A wheel hub sits on the tapered shaft of a hydraulic motor. This nut draws the hub up the taper and must not come loose while the wheel drives in both directions. Distances run outward from the hub's outer face.
- Shaft thread: 1-20 UNEF, starting just inside the hub's face; the shaft ends at 15.9 mm.
- Hub: flat face, with a 27 mm hole where it meets the nut.
- Lock: a 4 mm split pin through the shaft, centred at 11.1 mm. It must go in without slackening the nut by a noticeable amount.
- Tightening torque: 300 Nm, an estimate still to be tested.
- Outdoors in mud and water, and removed whenever the hub comes off.
- 3,000 a year.

At 300 Nm the nut pulls about 300 / (0.2 × 0.0254) = 59 kN, and a split pin has to lock it afterwards. I make it from 35 mm hexagon bar in C45, so the spanner flats come with the stock. It is turned, tapped, slotted and zinc plated against rust.

The round bearing face is 35 mm across. On a hub with a 27 mm hole that gives 390 mm², or 151 MPa.

Six 4 mm slots run through the flats, so one lines up with the pin every 60°. That is 1.27 / 6 = 0.21 mm of travel along the thread. Turning back that far would lose the whole pull: 59 kN stretches 25 mm of shaft, 437 mm² in section, by only 59,000 × 25 / (437 × 206,000) = 0.02 mm. So after 300 Nm the nut is always tightened on to the next slot, never turned back, and the torque test must cover that extra turn.

The nut is 12 mm thick and the slots are 4.7 mm deep. Their floors lie 1.8 mm below the pin, which leaves room for a hub that seats a little farther out. The 7.3 mm of uncut nut could carry the pull alone: with threads meeting over three quarters of that length, the shear is about 135 MPa.

Both stresses are for 300 Nm. Turning on by a whole slot draws the hub up to 0.21 mm farther up the 1:8 taper. With a stiff steel hub that could about double the pull, to some 300 MPa under the nut and 270 MPa in the threads, so the torque test must also show that nut and hub stand this.

The part in CadQuery (millimetres):

```python
"""Slotted nut."""

import math

import cadquery as cq

THREAD_D = 25.4
NUT_AF = 35
NUT_T = 12
SLOT_W = 4
SLOT_DEPTH = 4.7
NUT_OUTLINE = [(NUT_AF / 2, NUT_T), (NUT_AF / 2 + 3, NUT_T - 1), (NUT_AF / 2 + 3, 1), (NUT_AF / 2, 0)]


def to_axis(points):
    return [(0, points[0][1]), *points, (0, points[-1][1])]


outline = (
    cq.Workplane("XZ")
    .polyline(to_axis(NUT_OUTLINE))
    .close()
    .revolve(360, (0, 0, 0), (0, 1, 0))
)

nut = (
    cq.Workplane("XY")
    .polygon(6, NUT_AF / math.cos(math.pi / 6))
    .extrude(NUT_T)
    .intersect(outline)
    .faces(">Z")
    .workplane(origin=(0, 0, NUT_T))
    .hole(THREAD_D)
)

slot = cq.Workplane("XY", origin=(0, 0, NUT_T - SLOT_DEPTH)).box(
    2 * NUT_AF, SLOT_W, SLOT_DEPTH, centered=(True, True, False)
)
for angle in (30, 90, 150):
    nut = nut.cut(slot.rotate((0, 0, 0), (0, 0, 1), angle))

result = nut
```
